This shaft hangs a robot's arm from its deck and turns it about a vertical axis. One a year.

Datum: the underside of the lower of two 6003 bearings (17 × 35 × 10). The pair is 34 mm high over all, with a sleeve between the inner rings.

Below, the arm's top face lies at −17.95 mm, with a 12 mm pilot bore and four holes for M5 on a 32 mm circle. The shaft passes a 30 mm hole in the deck from −9.5 to 0, and a 45.9 mm hole from −15.5 to −9.5.

Above the bearings there is a 42 mm wide space up to 56 mm. From 60.8 mm up sits a gearbox with a hollow output of 12 mm bore, for a 4 × 4 × 25 key.

The arm bends the shaft with 20 N m. The gearbox slips at 10 N m.

Bending is worst at the lower bearing: 20 N m on a 17 mm seat gives 41 MPa. Torque is worst in the 12 mm end. Even on the 9.5 mm circle that the 2.5 mm deep keyway leaves, 10 N m gives 59 MPa. Plain C45 carries both.

For the arm I turn a flange 44 mm across and 6 thick, tapped for the four M5 bolts, with a 12 mm pilot below it. It passes the wider hole with about 1 mm to spare all round. Above it the shaft narrows to 22 mm, which clears the deck's hole and forms the shoulder for the lower inner ring.

An M16 × 1.5 nut clamps both inner rings and the sleeve against that shoulder, so the balls carry no clamping force. The seat is 0.01 mm under size, so the rings slip on.

Seats and thread are cut in one chucking, which keeps the nut square to the bearings.

The part in CadQuery (millimetres):

```python
"""Shoulder shaft, upright. z = 0 is the pilot's lower end; the underside of the lower bearing is at z = 23.95."""

import cadquery as cq

LEAD_IN = 0.5
G6 = 0.01
OUTPUT_BORE = 12
DECK_TOP = 1145
ARM_Z = 1108
ARM_W = 44.45
ARM_H = 19.05
ARM_PILOT = 12
JOINT_Z = DECK_TOP
JOINT_H = 34
BLOCK_H = 56
MOTOR_PLATE_T, KEY_W, KEY_L, KEY_DEPTH = 4.76, 4, 25, 2.5  # a DIN 6885 key takes the shoulder's torque
KEY_Z = JOINT_Z + BLOCK_H + MOTOR_PLATE_T + 4

JOINT_SHAFT_Z = ARM_Z + ARM_H - 6

first = JOINT_Z - JOINT_SHAFT_Z
last = first + JOINT_H

# each step is (diameter, z at its end, lower chamfer, upper chamfer)
steps = [
    (ARM_PILOT - 0.02, 6, LEAD_IN, 0),
    (ARM_W - 0.45, 12, LEAD_IN, LEAD_IN),
    (22, first, 0, LEAD_IN),
    (17 - G6, last - 1, 0, LEAD_IN),
    (13.6, last + 2, 0, 0),
    (16, last + 10, 0.4, LEAD_IN),
    (OUTPUT_BORE - 0.02, KEY_Z + KEY_L + 3 - JOINT_SHAFT_Z, 0, LEAD_IN),
]

shaft = cq.Workplane("XY")
start = 0
for d, end, lower, upper in steps:
    step = cq.Workplane("XY", origin=(0, 0, start)).circle(d / 2).extrude(end - start)
    if lower:
        step = step.faces("<Z").edges().chamfer(lower)
    if upper:
        step = step.faces(">Z").edges().chamfer(upper)
    shaft = shaft.union(step) if start else step
    start = end

arm_bolts = (
    cq.Workplane("XY", origin=(0, 0, 6))
    .polarArray(32 / 2, 45, 360, 4)
    .circle(5 / 2)
    .extrude(6)
)

# The keyway, drawn on its floor
keyway = (
    cq.Workplane("YZ", origin=(OUTPUT_BORE / 2 - KEY_DEPTH, 0, KEY_Z + KEY_L / 2 - JOINT_SHAFT_Z))
    .slot2D(KEY_L, KEY_W, 90)
    .extrude(KEY_W)
)

result = shaft.cut(arm_bolts).cut(keyway)
```
